- Trailing-edge flap of an unmanned aircraft; turns 30° down.
- Datum: hinge axis at the flap's inboard end; distances along the hinge, in mm.
- The wing is 17 thick at the hinge and tapers to its trailing edge 60 behind. Room along the hinge: −5 to 537, which also has to take a 1 mm cap bonded on each end of the flap. The hinge is swept 3.95° forward towards the wing tip, but the gaps at both ends run straight fore and aft.
- Three wing lugs, 6 wide, at 45, 245 and 485, hold a 2 mm wire. Bushes, 3 outside and 5 long, carry the flap on it beside each lug.
- A 2.66 thick horn plate enters at 286, from 16.3 to 33.7 behind the hinge, and brings up to 3 N m. A nylon block round the plate, 16 long and from 10 to 40 behind the hinge, is bonded in the flap's hollow.
- Air load 26 N. Temperature swings of 40 K; the wing's hinge spar hardly grows.
- 120 a year.

The section is the same from end to end, so I saw the flap from a hollow ASA profile with 0.7 mm walls, a round nose of 8.5 mm radius and a wedge behind it. The profile already has a 3.15 mm bore on the hinge axis for the bushes, and an upright web there to support it.

The flap is 532 mm long, with both ends mitred by 3.95° to keep the gaps even.

Heat decides the slots for the lugs. Over the 240 mm from the middle lug to the farthest one, 40 K makes ASA grow by 0.9 mm. So the middle slot, next to the horn, is 6.6 mm wide and locates the flap. The outer two are 9.4 mm wide and leave 1.7 mm each side.

The horn's slot is 2.85 mm wide and goes through both walls, so the plate can be bonded at each. The edges of the walls alone would be too weak: 3 N m over the 10 mm between them is 300 N on 24 mm² of glue, or 12 N/mm². The block spreads this over the inside of both walls.

The model, in CadQuery:

```python
"""Flap."""

import math
import cadquery as cq

SKIN = 0.9
SEAM = 0.09
ROOT_Y = 146
TIP_Y = 1798
ROOT_CHORD, TIP_CHORD, TIP_LEAD = 400, 252, -34
FLAP_CHORD = 60
NOSE_R = 8.5
PROFILE_WALL = 0.7
SLOT_W = 6.6
HORN_SLOT_W = 2.85
HORN_SLOT = (-16, -34)
BUSH_SEAT_D = 3.15
FLOATING_SLOT_W = 9.4  # the lug next to the horn locates a surface; in the other slots it is free to grow with heat
FLAP_SPAN = (577, 1108)
FLAP_SERVO_Y = 850
ARM_Y = 5
SERVO_AT = (-10, 7.5, 11.5)


def between(a, b, share):
    return a + (b - a) * share


def span_share(y):
    return (y - ROOT_Y) / (TIP_Y - ROOT_Y)


def trailing_edge(y):
    return between(-ROOT_CHORD, TIP_LEAD - TIP_CHORD, span_share(y))


HINGE_SWEEP = math.degrees(math.atan2(trailing_edge(TIP_Y) - trailing_edge(ROOT_Y), TIP_Y - ROOT_Y))


def surface_tail(wall=0):
    return -FLAP_CHORD + 12 * wall, SKIN + 1.5 * SEAM + 0.5 * wall


def surface_lean(wall=0):
    tail, half = surface_tail(wall)
    return math.asin((NOSE_R - wall) / math.hypot(tail, half)) - math.atan2(half, -tail)


def section_plane():
    return cq.Workplane("XZ", origin=(0, -20, 0))


def surface_outline(wall=0):
    """The section of every control surface: a round nose on the hinge, and a wedge."""
    radius, (tail, half), lean = NOSE_R - wall, surface_tail(wall), surface_lean(wall)
    x, y = -radius * math.sin(lean), radius * math.cos(lean)
    return (
        section_plane()
        .moveTo(x, -y)
        .threePointArc((radius, 0), (x, y))
        .lineTo(tail, half)
        .lineTo(tail, -half)
        .close()
    )


def surface_profile(length):
    cells = (
        surface_outline(PROFILE_WALL).extrude(-length)
        .cut(section_plane().rect(PROFILE_WALL, 30).extrude(-length))
        .cut(section_plane().circle(BUSH_SEAT_D / 2 + PROFILE_WALL).extrude(-length))
    )
    return (
        surface_outline().extrude(-length)
        .cut(cells)
        .cut(section_plane().circle(BUSH_SEAT_D / 2).extrude(-length))
    )


def along_hinge(span):
    return (span[1] - span[0]) / math.cos(math.radians(HINGE_SWEEP))


HORN_Y = SERVO_AT[1] + ARM_Y
SLOT_END = -3.6
WEDGE = math.degrees(surface_lean())  # the slots stand square to the lower face


def hinge_slots(hinges, horn):
    """The place and the width of each."""
    locating = min(hinges, key=lambda y: abs(y - horn))
    return [(y, SLOT_W if y == locating else FLOATING_SLOT_W) for y in hinges]


length = along_hinge(FLAP_SPAN)
hinges = (45, 245, 485)
horn = along_hinge((FLAP_SPAN[0], FLAP_SERVO_Y)) + HORN_Y

# both ends are mitred to the sweep of the hinge
skew = math.tan(math.radians(HINGE_SWEEP))
mitred = (
    cq.Workplane("XY")
    .polyline([(-70, -70 * skew), (20, 20 * skew), (20, length + 20 * skew), (-70, length - 70 * skew)])
    .close()
    .extrude(20, both=True)
)
piece = surface_profile(length + 40).intersect(mitred)

slot_plane = cq.Workplane("XY").transformed(rotate=(0, WEDGE, 0))
for y, width in hinge_slots(hinges, horn):
    piece = piece.cut(
        slot_plane.center(SLOT_END + 10, y).slot2D(20 + width, width).extrude(12, both=True)
    )
piece = piece.cut(
    slot_plane.center(sum(HORN_SLOT) / 2, horn)
    .slot2D(HORN_SLOT[0] - HORN_SLOT[1] + HORN_SLOT_W, HORN_SLOT_W)
    .extrude(12, both=True)
)

result = piece
```
